A cabinet heater has to show its voltage, power and approval data for as long as it is in service. The marking goes in a shallow recess along one narrow side of the anodised aluminium body; the recess runs the body's full 52 mm length, is 0.3 mm deep and has a flat floor 9.0 mm wide. That side reaches about 100 °C and is rubbed by hands and neighbouring wires during fitting, and 40,000 heaters a year have to be marked.

Printed polyester film with its own adhesive stands 100 °C and goes on in one movement. I make it 50 x 9 mm, so it covers the flat floor and stops 1 mm short of each sawn end, where an edge could be caught. At 0.1 mm thick it lies 0.2 mm below the surrounding face, which shelters its long edges. A fingertip, or a wire lying along the recess, still reaches the face of the label, so the marking is printed on the back of clear film, between film and adhesive, where it can't be rubbed off. The corners have a 2 mm radius, because a square corner is the first place to lift. A steel-rule die cuts this outline.

The model, in FreeCAD:

```python
"""Label."""

import FreeCAD as App
import Part
from FreeCAD import Vector

LABEL_L, LABEL_W, LABEL_T, LABEL_R = 50, 9, 0.1, 2

label = Part.makeBox(LABEL_L, LABEL_W, LABEL_T, Vector(-LABEL_L / 2, -LABEL_W / 2, 0))
corners = [e for e in label.Edges if abs(e.BoundBox.ZLength - LABEL_T) < 0.01]
label = label.makeFillet(LABEL_R, corners)

result = label
Part.show(result)
```
